A wheeled handling robot has a welded steel frame under its flat deck. On each side, two upright posts of 40 mm square tube stand 355 mm apart, face to face. I need the member that joins them and carries the deck, a 3 mm steel sheet.

Take the rear post's front face as datum. The deck's underside is level with the front post's top; the rear post runs on upward. Two of the deck's M4 countersunk screws come down on the posts' centre line, at 207 and 302 mm. Nobody can reach inside once the frame is welded.

People sit on the deck, so allow 1,000 N at mid-length. The frame is coated in an oven after welding. We need 200 a year.

The member spans 355 mm and takes 1,000 N in the middle, a moment of 89 N m. Square tube of 40 × 40 × 4 mm in S235 has a section modulus of about 5,800 mm³, so the stress is only 15 MPa and the sag under 0.05 mm. The size therefore follows the posts: 40 mm faces meet flush and weld all round. At the front post the top bead is ground flush, because the deck lies on it.

The wall is chosen for the deck screws. No loose nut can be held inside a closed tube, so the M4 threads are cut in the top wall, where 4 mm gives more than five turns. A 2 mm wall would give fewer than three.

The tube is sawn square to 355 mm. The two holes, at 207 and 302 mm, are first drilled small, and let air out in the coating oven. Once the deck lies on the frame, they are opened up through its holes and tapped, so they line up even if welding has shifted the frame a little.

CAD program (CadQuery, mm):

```python
"""Rail."""

import cadquery as cq

ROW_X = 72
ROW_PITCH = 95
TUBE = 40
TUBE_WALL = 4
TUBE_CORNER = 6
POST_Y, PEDESTAL_POST_XS, FRONT_POST_X = 118, (-250, -155), 240
DECK_SCREWS = [(ROW_X + row * ROW_PITCH, way * POST_Y) for row in (0, 1) for way in (-1, 1)]  # on both sides of the robot

RAIL_LONG = FRONT_POST_X - PEDESTAL_POST_XS[1] - TUBE
RAIL_X = (FRONT_POST_X + PEDESTAL_POST_XS[1]) / 2


def square_tube(long, holes, d):
    """Along z from 0, the rear post's front face; its -y wall is the top one, under the deck.

    The holes, which also vent it, pass through that wall. They are drawn at the finished M4 thread's 4 mm: drill them under 3.3 mm at first.
    """
    inside = TUBE - 2 * TUBE_WALL
    tube = cq.Workplane("XY").rect(TUBE, TUBE).extrude(long).edges("|Z").fillet(TUBE_CORNER)
    cavity = cq.Workplane("XY").rect(inside, inside).extrude(long).edges("|Z").fillet(TUBE_CORNER - TUBE_WALL)
    bores = (
        cq.Workplane("XZ", origin=(0, -TUBE / 2, 0))
        .pushPoints([(0, z) for z in holes])
        .circle(d / 2)
        .extrude(-TUBE_WALL)
    )
    return tube.cut(cavity).cut(bores)


RAIL = (RAIL_LONG, sorted({x - RAIL_X + RAIL_LONG / 2 for x, y in DECK_SCREWS}), 4)

result = square_tube(*RAIL)
```
